The front skirt of a reception robot is held at each side by one screw, driven from behind past the wheel. I need the piece that this screw pulls against. The same piece must serve left and right, so 120 a year.

Datum: on the bumper's level top, straight below the skirt's screw; x forward, y outward.
- The skirt's block has its flat rear face at x 0. Its M4 thread runs forward from there, 15 up.
- The skirt is lined up by its seams, so the thread may sit 1 mm off in y or in height.
- Two M4 threads for your piece lie in a plate under the bumper's 3 mm top, at x −12 and −22, y −12.
- The skirt's skin is 13 outward, and the tyre 39 behind.

A 100 N shove on the skirt may land near one corner, where that side takes nearly all of it: 100 N along x. Indoor, dry.

An angle does this: a foot on the bumper and an upright behind the skirt's block. It is laser cut from 2 mm DC01 steel, bent once and zinc plated, with no tooling of its own.

To serve both sides, the piece is symmetrical about a line midway between the skirt's screw and the foot's screws. The foot has four 4.5 mm holes, of which two are used, and the upright has two 6 mm holes, of which one is used. The 6 mm hole gives an M4 screw 1 mm of play all round, so the seams set the skirt; a flanged head covers it.

The foot is 28 long, which leaves 11 to the tyre. The width of 28 reaches 8 outward, 5 short of the skin.

With 100 N at 15 mm, the upright sees at most 1500 / (28 × 2² / 6) = 80 MPa. Across two foot holes it is about 120, still below the steel's yield of at least 140.

The part in build123d (millimetres):

```python
"""Skirt anchor."""

from functools import cache
from build123d import *

WALL = 3  # formed ABS covers
CLEAR = {3: 3.4, 4: 4.5, 5: 5.5, 6: 6.6, 8: 9, 10: 11}
FLOAT_D = 6  # under an M4 flange screw, so that a cover is set by its seams
SIDES = (-1, 1)  # right, left
DOWN = (Align.CENTER, Align.CENTER, Align.MAX)
PLATE_TOP = 76
BUMPER_TOP = PLATE_TOP + WALL
SKIRT_SCREW = (122, 222, 94)
ANCHOR_Y, ANCHOR_SCREW_X, ANCHOR_T = 216, (100, 110), 2


def sides(*points):
    """Each point (x, y) on the right and on the left."""
    return [(x, side * y) for x, y in points for side in SIDES]


def drill(d, depth):
    """A hole down from each place."""
    Cylinder(d / 2, depth, align=DOWN, mode=Mode.SUBTRACT)


def bent(points, t):
    """The section of a bent sheet along its middle line; the inside radius is one thickness."""
    with BuildSketch() as section:
        with BuildLine():
            FilletPolyline(points, radius=1.5 * t)
        trace(line_width=t)
    return section.sketch


@cache
def make_skirt_anchor():
    """Origin on the bumper, under the face that the skirt's block lies on, and 6 inward of the skirt's screw; its holes suit either side."""
    t, (x, y, z) = ANCHOR_T, SKIRT_SCREW
    with BuildPart() as anchor:
        with BuildSketch(Plane.XZ):
            add(bent([(ANCHOR_SCREW_X[0] - x - 6, t / 2), (-t / 2, t / 2), (-t / 2, z - BUMPER_TOP + 8)], t))
        extrude(amount=y - ANCHOR_Y + 8, both=True)
        with Locations(*level(sides(*[(foot - x, y - ANCHOR_Y) for foot in ANCHOR_SCREW_X]), t)):
            drill(CLEAR[4], t)
        with Locations(*level(sides((0, y - ANCHOR_Y)), z - BUMPER_TOP, X)):
            drill(FLOAT_D, t)
    return anchor.part


X = Vector(1, 0, 0)
Z = Vector(0, 0, 1)


def level(points, z, way=Z):
    return [Plane((x, y, z), z_dir=way) for x, y in points]


result = make_skirt_anchor()
```
